Only the right half of our glider's elevator has a control rod. Please design the link that makes the left half follow.

Datum: the hinge line at the centre plane; x aft, y sideways. The halves are foam, 30 mm deep behind the hinge line and about 6 mm thick halfway back. Between them and the stabiliser there is a gap of 2.6 mm, centred on the hinge line. The link has to cross there, because the rudder turns just behind and is notched to let it pass. Slots in the foam can be made to suit.

On the right half the control horn's seat occupies y 24 to 38. The first hinges begin at y 75 on both sides.

The left half needs 0.017 N m at full throw. It should lag by no more than 3°. The foam bears about 1 MPa. It works outdoors, and we need 12,000 a year.

A bent wire fits the gap and needs no mould. It lies on the hinge line, so it only twists as the elevator moves.

The lag sets the diameter. Over 96 mm, 1.5 mm steel twists by 17 × 96 / (79,000 × 0.50) = 0.04 rad, or 2.4°. With 1.2 mm it would be nearly 6°. The 1.5 mm wire leaves about 0.5 mm on each side in the gap.

The legs stand at y ±48, outside the horn's seat and well short of the hinges. Each reaches 15 mm aft of the hinge line, half the elevator's depth. The foam starts 1.3 mm behind that line, so 13.7 mm of each leg bears. The moment then presses the foam with about 17 / (13.7² × 1.5 / 6) = 0.36 MPa. Legs half as long would bring 1.8 MPa, more than it bears.

Spring steel keeps its shape when the tail is knocked. Bare, it would rust outdoors, so I chose zinc-coated spring wire, 1.5 mm over the coating. The zinc is about 0.01 mm thick, and the slightly thinner steel under it brings the lag to about 2.5°, still within the 3°. Only the cut ends are bare, and the glue in the foam's slots covers them. Both bends have a 3.5 mm radius and lie in one plane, so the wire can be put in either way up.

The part in FreeCAD (millimetres):

```python
"""Elevator yoke."""

import FreeCAD as App
import Part
from FreeCAD import Vector

LEFT, RIGHT = -1, 1
YOKE_D, YOKE_HALF, YOKE_LEG, YOKE_BEND = 1.5, 48, 15, 3.5  # wire that joins the elevator's halves: zinc-coated spring steel, its diameter over the zinc
YOKE = [Vector(x, side * YOKE_HALF, 0) for x, side in ((YOKE_LEG, LEFT), (0, LEFT), (0, RIGHT), (YOKE_LEG, RIGHT))]
corners = YOKE
d = YOKE_D
radius = YOKE_BEND

edges = []
start = corners[0]
for before, corner, after in zip(corners, corners[1:], corners[2:]):
    bend_start = corner + (before - corner).normalize() * radius
    bend_end = corner + (after - corner).normalize() * radius
    center = bend_start + bend_end - corner  # the bends are square
    middle = center + (corner - center).normalize() * radius
    edges.append(Part.LineSegment(start, bend_start).toShape())
    edges.append(Part.Arc(bend_start, middle, bend_end).toShape())
    start = bend_end
edges.append(Part.LineSegment(start, corners[-1]).toShape())
path = Part.Wire(edges)

profile = Part.Wire([Part.makeCircle(d / 2, corners[0], corners[1] - corners[0])])
wire = path.makePipeShell([profile], True, False)

result = wire
Part.show(result)
```
